Needed: 6,000 conductors a year to link a cable connector's M16 stud with the lug of a 24 kV surge arrester.

- The connector's seat and the lug's face are 155.5 mm apart.
- The connector's stud needs at least 29 mm of M16 thread. The conductor is tightened onto it at 40 Nm with a spanner.
- At the lug end an M12 × 1.75 screw enters 22 mm and clamps with 12.5 kN. The lug's hole is 13.5 mm.
- The arrester's 27.3 mm bore then slides over the conductor.
- It carries 10 kA surges, and 16 kA for 0.2 s if the arrester fails.
- A push on the arrester's foot can bend it with 70 Nm.
- A fitter must not be able to install it reversed.

Brass hexagon bar does most of the work as bought. It conducts, threads cleanly and gives the spanner its flats anywhere along the length. I choose 22 mm over flats: the corners measure 25.4 mm and pass the 27.3 mm bore, and 3 mm of wall remains outside the M16 thread.

That threaded end is the smallest section, 419 - 201 = 218 mm². Bent by 70 Nm it sees about 82 MPa. At the lug, the bevelled end face bears on a ring from 13.5 to 22 mm, so 12.5 kN gives 53 MPa.

The M16 thread is 32 mm long and the M12 thread 26 mm, each with drill run-out beyond. Because the threads differ, the rod can't go in backwards. Bar is sawn, faced, bevelled and tapped, then tinned to keep the contact faces from tarnishing.

The model, in OpenSCAD:

```openscad
// Contact rod. Screws onto the front connector's M16 stud, and takes the clamping screw.

$fn = 96;

CONE_L = 90;
SHOULDER_L = 10.5;
HEAD_FRONT = -60;
BOLT_D = 16;  // M16 of interface C
BOLT_PITCH = 2;
HEX_AF = 22;
CLAMP_D = 12;  // between screw and rod, so that neither goes in reversed
CLAMP_PITCH = 1.75;
ROD_FRONT_THREAD_L = 32;
ROD_REAR_THREAD_L = 26;
LUG_T = 10;
DRILL_POINT = 140;
CONE_ROOT_X = HEAD_FRONT - SHOULDER_L;
TIP_X = CONE_ROOT_X - CONE_L;
ROD_L = -LUG_T / 2 - TIP_X;
eps = 0.01;

function drill_depth(pitch, thread_l) = thread_l + 2 * pitch;

// A hexagonal bar with its corners bevelled at 30 degrees on both ends.
module hexagon(flats, height) {
    across = flats / cos(30);  // the size across the corners
    r = across / 2 + eps;      // the bevels run out just past the corners
    bevel = (r - flats / 2) * tan(30);
    intersection() {
        cylinder(h = height, d = across, $fn = 6);
        rotate_extrude()
            polygon([[0, 0], [flats / 2, 0], [r, bevel], [r, height - bevel],
                     [flats / 2, height], [0, height]]);
    }
}

// A blind thread down from z = 0, with the tap drill's run-out and point.
module tapped_hole(d, pitch, length) {
    core = (d - pitch) / 2;
    depth = drill_depth(pitch, length);
    rotate_extrude()
        polygon([[0, eps], [d / 2, eps], [d / 2, -length], [core, -length], [core, -depth],
                 [0, -depth - core / tan(DRILL_POINT / 2)]]);
}

module rod() {
    difference() {
        hexagon(HEX_AF, ROD_L);
        rotate([180, 0, 0])
            tapped_hole(BOLT_D, BOLT_PITCH, ROD_FRONT_THREAD_L);
        translate([0, 0, ROD_L])
            tapped_hole(CLAMP_D, CLAMP_PITCH, ROD_REAR_THREAD_L);
    }
}

rod();
```
